On a sloping nest plate, a thin test lead has to come up from below and leave along the plate in a tidy way. Design what holds it; we make 12 a year.

Datum: the plate's top, y along the part. The plate is 10 mm thick and has countersunk holes for two M4 x 16 screws from below at y 126 and 154, and a slot 26 x 7 mm along y, centred on y 184. The 3.5 mm lead comes up through the slot and leaves toward +y at y 210, 7 mm above the plate, through a bought cable gland with an M8 thread 6 mm long. Toward y 0 lies the plug's parking place, where panels and sleeves brush past: nothing may catch there. Keep within 20 mm of the centreline. The lead may be tugged up with 50 N.

Sleeves want a low, rounded end, so the part has the shape of a half-sunk barrel. At y 0 it stands 5 mm high with a 3 mm rounding, and it grows to 16 mm across before a 20 mm collar, 42 mm long, round the gland. That tapering, tilted body would be awkward to mill; sintered PA12 gives it directly and needs no tool for 12 a year.

The lead's way is a 7 mm slot up from the plate that meets a 6 mm bore from the mouth.

Threads in PA12 wear, so brass inserts are pressed in hot: two M4, 6 mm long, in 5 mm holes, and one M8 for the gland. Over the M4 holes about 4 mm of plastic remain.

The long nose is too soft to work as a lever: with 50 N lifting the mouth, it would have to bear on the plate at y 0 with 50 × 56 / 154 = 18 N, and that would bend it by about 9 mm. So the part bears near the farther screw, and the nearer insert sees about 50 × 84 / 28 = 150 N. A pull test should confirm that.

CAD program (build123d, mm):

```python
"""Lead holder. The pale barrel at the nest's left edge, from which the test lead comes; it tapers and sinks into the plate toward the plug."""

from build123d import *

HOLDER_D = 16
HOLDER_LONG = 210
HOLDER_NOSE = 10
HOLDER_COLLAR = (20, 42)
HOLDER_AXIS = 7
HOLDER_SCREWS, HOLDER_WAY, HOLDER_SLOT, HOLDER_BORE = (126, 154), 184, (26, 7), (6, 32)
HOLDER_INSERT, GLAND_INSERT = (4, 5, 6), (8, 9, 8)  # thread, hole and length of the heat-set inserts
DOWN = (0, 0, -1)
REAR = (0, 1, 0)
FLIP = Rot(180, 0, 0)
CUT = Mode.SUBTRACT


def seat(point, out):
    """A place on a face, with z out of the face."""
    return Plane(point, z_dir=out).location


def both(half):
    return (-half, half)


def block(x, y, z, mode=Mode.ADD):
    with Locations((min(x), min(y), min(z))):
        Box(abs(x[1] - x[0]), abs(y[1] - y[0]), abs(z[1] - z[0]), align=Align.MIN, mode=mode)


def disc(d, z0, z1, mode=Mode.ADD):
    with Locations((0, 0, (z0 + z1) / 2)):
        Cylinder(d / 2, abs(z1 - z0), mode=mode)


def bore(d, depth):
    disc(d, -depth, 0, CUT)


def lead_slot():
    with BuildSketch() as sketch:
        with Locations((0, HOLDER_WAY)):
            SlotOverall(*HOLDER_SLOT, rotation=90)
    return sketch.face()


HOLDER_MOUTH = seat((0, HOLDER_LONG, HOLDER_AXIS), REAR)

with BuildPart() as piece:
    with Locations(HOLDER_MOUTH):
        disc(HOLDER_COLLAR[0], -HOLDER_COLLAR[1], 0)
    fillet(piece.edges().filter_by(GeomType.CIRCLE), 1.5)
    for d, u, w in ((HOLDER_NOSE, 0, 0), (HOLDER_D, HOLDER_LONG - HOLDER_COLLAR[1], HOLDER_AXIS)):
        with BuildSketch(Plane((0, u, w), DOWN, REAR)):
            Circle(d / 2)
    loft()
    fillet(piece.edges().sort_by(Axis.Y)[0], 3)
    block(both(HOLDER_D), (0, HOLDER_LONG), (-HOLDER_D, 0), CUT)
    with Locations(HOLDER_MOUTH):
        bore(GLAND_INSERT[1], GLAND_INSERT[2] + 1)
        bore(*HOLDER_BORE)
    with Locations(*(Pos(0, u) * FLIP for u in HOLDER_SCREWS)):
        bore(HOLDER_INSERT[1], HOLDER_INSERT[2] + 2)
    extrude(lead_slot(), HOLDER_AXIS, mode=CUT)

result = piece.part
```
